Eight equal pieces side by side close the top of a machine 14 m long, over a length of 13,850 mm. Each spans from front to rear between two level steel beams, 160 mm wide and 3,780 mm apart, and its top must be flush with the side covers, 30 mm above the beams. The covers' hooks stand 4,254 mm apart, centred on the same span, and clean air from the ceiling must be able to enter along both of them. Between hooks and beams stand posts that rise up to 20 mm above the beams; front and rear posts leave 4,100 mm between them, centred likewise. The pieces carry only their own weight, since nobody walks on them, and are taken off when a crane has to reach inside. The finish must suit a clean room. At 20 machines a year, 160 are needed.

Over a clear span of 3.8 m with only 30 mm of height, sag is the problem. The sheet is 1.5 mm DC01, laser-cut, folded and powder-coated.

With edge flanges alone the section has about 24,000 mm⁴ and would sag some 110 mm under its own weight. I fold a channel 600 mm wide down the middle, as deep as the flanges. That puts sheet at the bottom of the section and raises it to about 490,000 mm⁴, for a sag near 6 mm. The wide flat fields may ripple a little and add to that.

That sag holds for the channel only. The fields beside it are 562 mm wide and too limp crosswise to hang their edges on it. An edge flange with its field has about 12,000 mm⁴ and carries 0.036 N/mm, half the field's weight and its own: alone it would sag 38 mm, and the sheet's stiffness crosswise still leaves some 20 mm. So each edge flange has a 50 mm return, folded inward at its foot. This gives the edge about 61,000 mm⁴ for 0.041 N/mm, and a sag of 8.5 mm; a 30 mm return would leave 12 mm. The top is thus flush over the beams, and 6 to 9 mm low at mid-span. Even two full skins within the 30 mm would sag 5 mm there.

All folds run the same way, along the span, with an inside radius of 6 mm. The returns are folded first, and their flanges then with a gooseneck punch. Returns and channel bottom both rest on the beams.

Each tray is 1,727 mm wide, which leaves 4 mm between neighbours. At 4,090 mm long it clears the posts by 5 mm at each end, and leaves 82 mm to the hooks for the air. It lies loose: even where no post stops it and it is pushed against a hook, it still overlaps the far beam by 73 mm. At about 94 kg it needs a hoist.

CAD program (build123d, mm):

```python
"""Roof tray, with a channel along its span and returns under its long edges; its top lies on z = 0. Posts or the covers' hooks stop it long before it can slide off a beam."""

from build123d import *

UP = (0, 0, 1)
RIGHT = (1, 0, 0)
FRONT = (0, -1, 0)
LENGTH = 14000
COVER_T = 1.5
COVER_DEEP = 30
ROOF_FOLD = 4
ROOF_COUNT = 8
RAIL = (40, 40, 6)
POST_Y = COVER_DEEP + RAIL[0]
ROOF_EDGE = POST_Y + 5
ROOF_SPAN = 4090
ROOF_PITCH = (LENGTH - 2 * ROOF_EDGE) / ROOF_COUNT
ROOF_RIBS = (1, 600)  # how many, and how wide
ROOF_RETURN = 50  # stiffens the long edges, which the limp fields can't hang on the channel


def facing(at, way):
    """A place whose z points along way; its x lies level, and on walls its y points up."""
    level = Vector(UP).cross(Vector(way))
    return Location(Plane(at, x_dir=level if level.length > 1e-6 else RIGHT, z_dir=way))


def row(count, pitch):
    return [(k - (count - 1) / 2) * pitch for k in range(count)]


def folded(points, thick, z0, z1, on=Location(), bend=1):
    """Sheet to the left of a line with square corners; the inside radius is so many thicknesses."""
    ways = [(Vector(b) - Vector(a)).normalized() for a, b in zip(points, points[1:])]
    inward = [Vector(-w.Y, w.X) * thick for w in ways]
    inner = [Vector(p) + a + b for p, a, b in zip(points, [Vector(), *inward], [*inward, Vector()])]
    with BuildSketch(Plane(on * Pos(0, 0, z0))) as section:
        Polygon(*points, *[(p.X, p.Y) for p in inner[::-1]], align=None)
        sides = [pair[::1 if a.cross(b).Z > 0 else -1] for a, b, *pair in zip(ways, ways[1:], points[1:], inner[1:])]
        for bends, radius in zip(zip(*sides), ((bend + 1) * thick, bend * thick)):
            fillet([v for v in section.vertices() if any((Vector(v) - Vector(p)).length < 1e-3 for p in bends)], radius)
    extrude(section.sketch, z1 - z0, dir=Plane(on).z_dir)


half, (count, wide), low = (ROOF_PITCH - 4) / 2, ROOF_RIBS, COVER_T - COVER_DEEP
ribs = [(u + s * wide / 2, z) for u in row(count, -ROOF_PITCH / (count + 1)) for s, z in ((1, 0), (1, low), (-1, low), (-1, 0))]
with BuildPart() as part:
    folded([(half - ROOF_RETURN, -COVER_DEEP), (half, -COVER_DEEP), (half, 0), *ribs, (-half, 0), (-half, -COVER_DEEP), (ROOF_RETURN - half, -COVER_DEEP)], COVER_T, -ROOF_SPAN / 2, ROOF_SPAN / 2, on=facing((0, 0, 0), FRONT), bend=ROOF_FOLD)

result = part.part
```
